This is the last piece of the robot's forearm, through which the hand turns. Both arms use it, so two a year. Datum: the wrist axis, at your lower face; x points to the inner side of the arm.

Above, at 22 mm, it continues the forearm's oval skin: x from −36.6 to +19.6, y ±35.5, tapering toward the hand. Screw bosses for 2.9 mm tapping screws stand in the forearm at x 5, y ±22.

The hand's 19 mm hub passes up through you and turns by 99 degrees. The gear on it is 27 mm across, and its underside is 6.3 mm up. The gear's pinion stands at x −16.5 and y 10.1 in one arm, −10.1 in the other. It ends in a 9 mm pin, 2 mm above your lower face, and pushes sideways with about 75 N. The finger lines pull the hand up against your lower face with some 230 N, through a PTFE washer 20 mm inside, 28 mm outside and 1 mm thick.

A cup with a thick floor answers this: the wall carries on the forearm's skin, and the floor is the bearing. It is printed in ABS, which suits the free-form oval and two pieces.

The floor is 6 mm thick, just under the gear, which rests on it and keeps the hand from dropping out. The hub runs in a 19.6 mm hole, with 0.3 mm of play a side. The lines press the hand upward, and the 2.4 mm wall passes that straight on to the forearm, so the screws don't carry it.

The pinion's pin gets a blind hole of 9.6 mm, 4.3 mm deep, which leaves 1.7 mm of floor beneath. At 75 N the pressure is about 2 MPa. There are two such holes, mirrored, so one shape serves both arms.

Two 8 mm columns inside take the screws. Their heads sink 3 mm into the lower face, clear of the turning hand.

CAD program (CadQuery, mm):

```python
"""Wrist collar. Drawn from the elbow's bolt: the wrist axis stands at x = 13, and the lower face lies at z = -268."""

import math
import cadquery as cq

RUN = 0.3  # play a side where printed pieces run
WALL = 2.4  # shells and covers
CLEAR = {2.2: 2.5, 2.9: 3.4, 3.9: 4.5, 2.5: 2.9, 3: 3.4, 4: 4.5, 5: 5.5, 6: 6.6, 8: 8.5, 10: 11}  # clearance holes
STANDARD = dict(long=40.4, axis=10.1)
FOREARM_SKIN = ((-268, -21, 31, -32, 32, 2.7), (-240, -24, 33, -36, 36, 2.9), (-205, -22, 34, -35, 35, 2.7), (-175, -22, 40, -38, 38, 2.6), (-140, -25, 47, -44, 44, 2.7),
                (-100, -26, 50, -47, 47, 2.7), (-60, -25, 50, -46, 46, 2.7), (-26, -19, 46, -39, 39, 2.6))
SLEEVE_LOW = -246
WRIST_END = -268
WRIST_X = 13
WRIST_MODULE = 1.25
WRIST_TEETH = 20
WRIST_PINION = 11
WRIST_PIN = 9
WRIST_PIN_L = 4
WRIST_HUB = 19
WRIST_PLATE = 6
WRIST_SCREWS = [(18, 22), (18, -22)]
BOTH = (1, -1)
FAR = 400


def sin(degrees):
    return math.sin(math.radians(degrees))


def cos(degrees):
    return math.cos(math.radians(degrees))


def rods(centres, d, start, end):
    """Round posts or holes along z."""
    return cq.Workplane("XY", origin=(0, 0, start)).pushPoints(centres).circle(d / 2).extrude(end - start)


def between(rows, z):
    """The row at z, on curves through the given rows that never overshoot them."""
    rows = sorted(rows)
    rates = [[(v - u) / (b[0] - a[0]) for u, v in zip(a, b)] for a, b in zip(rows, rows[1:])]
    slopes = [rates[0], *([2 * p * q / (p + q) if p * q > 0 else 0 for p, q in zip(a, b)] for a, b in zip(rates, rates[1:])), rates[-1]]
    k = max([0, *(i for i in range(len(rows) - 1) if rows[i][0] <= z)])
    h = rows[k + 1][0] - rows[k][0]
    t = (z - rows[k][0]) / h
    return [(1 + 2 * t) * (1 - t) ** 2 * a + t * (1 - t) ** 2 * h * p + t * t * (3 - 2 * t) * b + t * t * (t - 1) * h * q for a, b, p, q in zip(rows[k], rows[k + 1], slopes[k], slopes[k + 1])]


def inset(rows, z, wall):
    """That row, a wall's thickness further in."""
    row, above, below = between(rows, z), between(rows, z + 0.5), between(rows, z - 0.5)
    return [z, *(row[i] + wall * min(math.hypot(1, above[i] - below[i]), 3) * (1 if i % 2 else -1) for i in range(1, 5)), row[5]]


def rim_point(row, angle):
    z, x0, x1, y0, y1, full = row
    r = (abs(cos(angle)) ** full + abs(sin(angle)) ** full) ** (-1 / full)
    return cq.Vector((x0 + x1) / 2 + (x1 - x0) / 2 * r * cos(angle), (y0 + y1) / 2 + (y1 - y0) / 2 * r * sin(angle), z)


def ring(points):
    return cq.Wire.assembleEdges([cq.Edge.makeSpline(points, periodic=True, parameters=list(range(len(points) + 1)))])


def skin(rows, wall=0.0, low=0.0, high=0.0, sections=14):
    """A smooth solid through rows (z, x0, x1, y0, y1, fullness); with wall, the room in it, whose ends lie low and high further out."""
    z0, z1 = min(rows)[0] - low, max(rows)[0] + high
    levels = [z0 + (z1 - z0) * k / (sections - 1) for k in range(sections)]
    return cq.Solid.makeLoft([ring([rim_point(inset(rows, z, wall), 189 + 18 * k) for k in range(20)]) for z in levels])


WRIST_CENTRES = WRIST_MODULE * (WRIST_TEETH + WRIST_PINION) / 2
WRIST_SERVO_Y = STANDARD["long"] / 2 - STANDARD["axis"]
WRIST_SERVO_X = WRIST_X - math.sqrt(WRIST_CENTRES**2 - WRIST_SERVO_Y**2)

room = cq.Workplane(obj=skin(FOREARM_SKIN, WALL, -WRIST_PLATE, 1)).cut(rods(WRIST_SCREWS, 8, WRIST_END, SLEEVE_LOW))

collar = (
    cq.Workplane("XY", origin=(0, 0, WRIST_END - 1))
    .rect(2 * FAR, 2 * FAR)
    .extrude(SLEEVE_LOW - WRIST_END + 1)
    .intersect(cq.Workplane(obj=skin(FOREARM_SKIN)))
    .cut(room)
    .cut(rods([(WRIST_X, 0)], WRIST_HUB + 2 * RUN, -FAR, 0))
    .cut(rods([(WRIST_SERVO_X, s * WRIST_SERVO_Y) for s in BOTH], WRIST_PIN + 2 * RUN, WRIST_END + WRIST_PLATE - WRIST_PIN_L - RUN, 0))  # one for each arm
    .cut(rods(WRIST_SCREWS, CLEAR[2.9], WRIST_END + 3, WRIST_END + 33))
    .cut(rods(WRIST_SCREWS, 6.2, WRIST_END - 2, WRIST_END + 3))
)

result = collar
```
